Cleaners open the tail of a robot vacuum by hand to swap its battery, and the cover they take off must also keep that battery in place. Measured with x left, y rearward and z up from the floor, it closes the body from y 378 back and from z 36 to 245, flush with a round tail of about 213 mm radius centred on y 285. Behind it are M4 threads in faces at y 484.5, at x 0, z 225 and x ±36, z 57. The battery's rear face is at y 462, 219 mm wide, from z 78 to 197.5, with a handle reaching y 488 between x ±48; it pushes with 54 N if the machine is stood on its tail. A main switch at x -131 and a charging socket at x 131, both at y 423, z 140, stay in use with the cover on. Yearly need: 1,000.

The cover is an ABS moulding with a 3 mm wall, pulled rearward, so outside, wells and ribs all leave the mould in one direction.

Its two ends lie about 200 mm round the curve from the nearest screw. With 2,200 MPa for ABS and 208.4 × 3³ / 12 = 469 mm⁴, a push of 5 N on an end with nothing behind it bends it in by about 5 × 200³ / (3 × 2,200 × 469) = 13 mm. The designer of the side panels in front is therefore asked for a ledge on each, 2 mm thick and over the panel's whole height, that runs on 10 mm behind this panel's end with 0.3 mm of play. This panel needs both ledges to stay flush. The side panels have the same 3 mm wall and are screwed down within 70 mm of the ledge's tip, so the same push then moves an end by about 0.3 + 5 × 70³ / (3 × 2,200 × 469) = 0.9 mm.

The top edge leaves 0.6 mm at these ends under the cover that begins at z 245, and the mould's draft widens this to 1.2 mm at the tail. With only 0.1 mm at the ends the panel could jam there, as mouldings of this size vary by more.

Three wells reach in from the curved skin to the threaded faces. Each has a 3 mm floor and is 24 mm across, which leaves 4 mm round a 16 mm thumb screw. Fingertips have to grip the 1 to 2 mm of knob that stands out; whether that is enough for every cleaner is to be tested.

Two upright ribs at x ±92 end at y 463, 1 mm behind the battery. The panel therefore always seats on its screws first and never on the battery. The ribs are 1.5 mm thick and 50 mm high, and stand outside the handle. Between them they take the 54 N at 54 / (2 × 75) = 0.4 MPa.

Round holes of about 35 mm lie in line with switch and socket, wide enough for a fingertip and a plug.

The model, in CadQuery:

```python
"""Rear panel."""

import math
import cadquery as cq

WALL = 3  # shell, lid and panels
SEAM = 0.6
SKIN = [(10, 196.3, 214), (135, 195.4, 213), (260, 189, 208), (385, 173.2, 194.5), (510, 148, 173)]  # height, half width, tail radius
NOSE_Y, TAIL_Y = 136, 285  # centres of nose and tail
CORNER_R = 30
PANEL_Z = 245
SKIRT_Z = 36
PANEL_Y = (159, 378)
HINGE_PAD_Y = 487.5
SHEET = 2
BAY_Y = (352, 419)
BATTERY, BATTERY_Y = (219, 116, 119.5), 346  # far back, to load the castors; 0.5 of play at each side and above
BATTERY_END_PLAY = 1
SIDES = (1, -1)
CLEAR = {2: 2.4, 2.2: 2.5, 2.9: 3.4, 3: 3.4, 3.5: 4, 4: 4.5, 5: 5.5}  # clearance holes


def tan(degrees):
    return math.tan(math.radians(degrees))


REAR_SCREWS = [(0, 225), (36, 57), (-36, 57)]  # x, z
CHARGE_SOCKET_AT, MAIN_SWITCH_AT = ((s * 131, BAY_Y[1] + 2 * SHEET, 140) for s in SIDES)


def peg(point, way, d, length, draft=0.5):
    """A cone that is d across at point and reaches along way; a negative draft narrows it."""
    cone = cq.Solid.makeCone(d / 2, d / 2 + length * tan(draft), length, cq.Vector(*point), cq.Vector(*way))
    return cq.Workplane(obj=cone)


def plan(z, half, tail, corner):
    """The body seen from above: a round nose, straight flanks and a round tail."""
    y = TAIL_Y + math.sqrt((tail - corner) ** 2 - (half - corner) ** 2)
    grow = tail / (tail - corner)
    joint = ((half - corner) * grow, TAIL_Y + (y - TAIL_Y) * grow)
    return (
        cq.Workplane("XY", origin=(0, 0, z))
        .moveTo(-half, NOSE_Y)
        .threePointArc((0, NOSE_Y - half), (half, NOSE_Y))
        .lineTo(half, y)
        .radiusArc(joint, -corner)
        .threePointArc((0, TAIL_Y + tail), (-joint[0], joint[1]))
        .radiusArc((-half, y), -corner)
        .close()
        .val()
    )


def skin(inset=0):
    """The body's outer shape as one solid, or what lies inset under its surface."""
    sections = [plan(z, half - inset, tail - inset, CORNER_R - inset) for z, half, tail in SKIN]
    return cq.Workplane(obj=cq.Solid.makeLoft(sections))


def rear_outline():
    """The rear panel seen from behind, drawn outward with draft."""
    height = PANEL_Z - SEAM - SKIRT_Z
    return (
        cq.Workplane("ZX", origin=(0, PANEL_Y[1] + SEAM, SKIRT_Z + height / 2))
        .rect(height, 420)
        .extrude(130, taper=0.3)
    )


REAR_HOLES, REAR_HOLE_D = [(x, y + 50, z) for x, y, z in (MAIN_SWITCH_AT, CHARGE_SOCKET_AT)], 36


def make_rear_panel():
    """Comes off by three thumb screws, and holds the battery in."""
    under_skin = skin(1)
    panel = rear_outline().intersect(skin()).cut(skin(WALL))  # its ends need a ledge behind them on each side panel
    for x, z in REAR_SCREWS:
        panel = panel.union(peg((x, HINGE_PAD_Y - WALL, z), (0, 1, 0), 29, 20, 2).intersect(under_skin))
        panel = panel.cut(peg((x, HINGE_PAD_Y, z), (0, 1, 0), 24, 20, 2))
    panel = panel.cut(
        cq.Workplane("XZ", origin=(0, HINGE_PAD_Y + 0.5, 0))
        .pushPoints(REAR_SCREWS)
        .circle(CLEAR[4] / 2)
        .extrude(4.5)
    )
    for s in SIDES:  # ribs that keep the battery on its connector
        panel = panel.union(battery_rib(s).intersect(under_skin))
    for point in REAR_HOLES:
        panel = panel.cut(peg(point, (0, -1, 0), REAR_HOLE_D, 48, -1))
    return panel


def battery_rib(side):
    grow = 2 * 35 * tan(0.5)
    return (
        cq.Workplane("ZX", origin=(side * 92, BATTERY_Y + BATTERY[1] + BATTERY_END_PLAY, 140))
        .rect(50, 1.5)
        .workplane(offset=35)
        .rect(50 + grow, 1.5 + grow)
        .loft(ruled=True)
    )


result = make_rear_panel()
```
